Rollers run between two gripper jaws that move equally and oppositely. They need a holder that stays put.

- Datum: guide centre on the drive rod's axis; X travel, Z up, mm.
- Gap between the jaws: 1 wide.
- Rollers: 3 diameter, 2.9 long, tilted 45° either way, rows at Z ±5. Both jaws offer raceway throughout the stroke only from 15.1 to 21.2 either side of the centre.
- A drive wedge, 9.5 wide, fills the middle from Z 9 down to −7 during its stroke; its rod enters from above.
- Channel floor above at Z 9.4, with two holes, 3 diameter and 3 deep, at X ±17.6.
- Below, the jaws' roots rise to Z −10.4.
- The holder goes in together with jaws and wedge, from below.
- Grease, 5 to 90 °C, hardly any load.
- 1,500 a year.

The wedge splits the guide in two, yet a single piece is easier to fit than two loose ones. So the cage is a U: two roller fields joined by a bridge 2.3 mm high, which passes 0.5 mm under the wedge's lowest point. The gap between the fields is 10.4 mm, with chamfered upper corners.

Each field has two rollers per row, at 15.7 and 19.5 mm from the centre, so all contact lines stay on raceway through the whole stroke.

Two tongues, 2.7 mm wide, reach 2.5 mm into the holes in the channel's floor. Standing 35.2 mm apart, they stop the cage from creeping or swinging. Their chamfered tips find the holes from below.

It is moulded in acetal, 0.8 mm thick for the 1 mm gap. Lips of 0.08 mm snap over the rollers and spring off the mould's cores.

The model, in CadQuery:

```python
"""Inner cage. Straddles the wedge, holds the rollers between the jaws captive, and stands still with two tongues in the housing's floor.
Drawn lying flat from the guide's centre: the brief's Z runs along Y here, and the thickness along Z."""

import math
import cadquery as cq

HOUSING_H = 28.5
CHANNEL_DEEP = 19.2
FLOOR = HOUSING_H - CHANNEL_DEEP
GUIDE_Z = -18.7  # the middle between the two rows, from the housing's top face
ROW = 5
INNER_D = 3
ROLLER_SHORT = 0.1
INNER_X, INNER_COUNT, INNER_PITCH = 17.6, 2, 3.8  # the inner rows lie on both sides of the wedge
CAGE_T, CAGE_R = 0.8, 0.5
INNER_CAGE_L, INNER_CAGE_H = 43.8, 18.6
INNER_CAGE_BOTTOM, BRIDGE_H = -9.8, 2.3  # the bridge passes under the wedge and ties both halves together
CAGE_GAP_W, CAGE_GAP_LEAD = 10.4, 2  # the wedge's head moves in this gap, and centres the cage at assembly
NEST_PLAY, NEST_LIP = 0.04, 0.08  # each roller snaps into its nest between two pairs of lips
TONGUE_W, TONGUE_IN, TONGUE_LEAD = 2.7, 2.5, 0.8
TONGUE_TOP = -GUIDE_Z - FLOOR + TONGUE_IN


def vee(d):
    """From a roller's centre to the root of its 90 degree raceway."""
    return d / math.sqrt(2)


def roller_nests(cage, places, d):
    """Cuts a cage's nests: a window whose upper and lower edges are notched for the roller's two corners."""
    window = cq.Workplane("XY").box(d + 2 * NEST_PLAY, 2 * (vee(d - ROLLER_SHORT / 2) - NEST_LIP), CAGE_T)
    nest = (
        cq.Workplane("YZ")
        .polygon(4, 2 * vee(d + NEST_PLAY))
        .extrude(d / 2 + NEST_PLAY, both=True)
        .union(window)
    )
    for x, z in places:
        cage = cage.cut(nest.translate((x, z, 0)))
    return cage


def two_rows(count, pitch, middle=0.0):
    """Places in a cage, x and the brief's z: its upper row, then its lower."""
    return [(middle + (k - (count - 1) / 2) * pitch, z) for z in (ROW, -ROW) for k in range(count)]


top = INNER_CAGE_BOTTOM + INNER_CAGE_H

tongues = (
    cq.Workplane("XY")
    .pushPoints([(-INNER_X, 0), (INNER_X, 0)])
    .box(TONGUE_W, TONGUE_TOP, CAGE_T, centered=(True, False, True))
    .edges("|Z and >Y")
    .chamfer(TONGUE_LEAD)
)
gap = (
    cq.Workplane("XY", origin=(0, INNER_CAGE_BOTTOM + BRIDGE_H, 0))
    .box(CAGE_GAP_W, INNER_CAGE_H, CAGE_T, centered=(True, False, True))
    .edges("|Z")
    .fillet(CAGE_R)
)
gap_lead = (
    cq.Workplane("XY")
    .pushPoints([(-CAGE_GAP_W / 2, top), (CAGE_GAP_W / 2, top)])
    .polygon(4, 2 * CAGE_GAP_LEAD)
    .extrude(CAGE_T / 2, both=True)
)
cage = (
    cq.Workplane("XY", origin=(0, INNER_CAGE_BOTTOM, 0))
    .box(INNER_CAGE_L, INNER_CAGE_H, CAGE_T, centered=(True, False, True))
    .edges("|Z")
    .fillet(CAGE_R)
    .union(tongues)
    .cut(gap)
    .cut(gap_lead)
)

result = roller_nests(
    cage,
    [place for side in (-1, 1) for place in two_rows(INNER_COUNT, INNER_PITCH, side * INNER_X)],
    INNER_D,
)
```
